- Lower half of a telescopic mast that holds a camera above a robot's top deck.
- Datum: the seat in the mast's foot, where this part stands.
- Foot: round socket, 22.2 mm bore, 29 mm deep, with two M4 set screws on one side, 9 and 22 mm up.
- Clamp on top: 22.2 mm bore, 14 mm deep; its inner shoulder must come 192 mm above the datum.
- The mast's upper half, 14 mm across, slides down inside and must move freely when the height is set.
- A person may knock the camera with 50 N, 450 mm above the datum.
- In full view, indoors. 60 a year.

The two sockets ask for 22 mm outside and 192 mm of length. What is left to choose is the wall and the metal.

The worst section is at the mouth of the foot, 421 mm below the knock: 50 x 0.421 = 21 N m. A wall of 1.5 mm gives a section modulus of 464 mm³, so the stress is 45 MPa. 6061-T6 yields near 275 MPa, which leaves room for the marks of the set screws. The bore is then 19 mm, and the 14 mm upper half slides with 2.5 mm all round, guided by the clamp alone.

This is a stock tube size, so the part is only sawn to length and deburred. It has no holes: the foot's screws press on the plain outside, and the tube can be turned to any angle.

The part in FreeCAD (millimetres):

```python
"""Lower mast tube."""

import FreeCAD as App
import Part
from FreeCAD import Vector

DECK_T = 3
TOP_UNDER = 1245
TOP_Z = TOP_UNDER + DECK_T
LOWER_TUBE = 22
TUBE_WALL = 1.5
FOOT_FLANGE_T = 6
CLAMP_Z = 1432
CLAMP_SEAT = 14

LOWER_TUBE_L = CLAMP_Z + CLAMP_SEAT - TOP_Z - FOOT_FLANGE_T
d = LOWER_TUBE
length = LOWER_TUBE_L

tube = Part.makeCylinder(d / 2, length)
bore = Part.makeCylinder(d / 2 - TUBE_WALL, length)

result = tube.cut(bore)
Part.show(result)
```
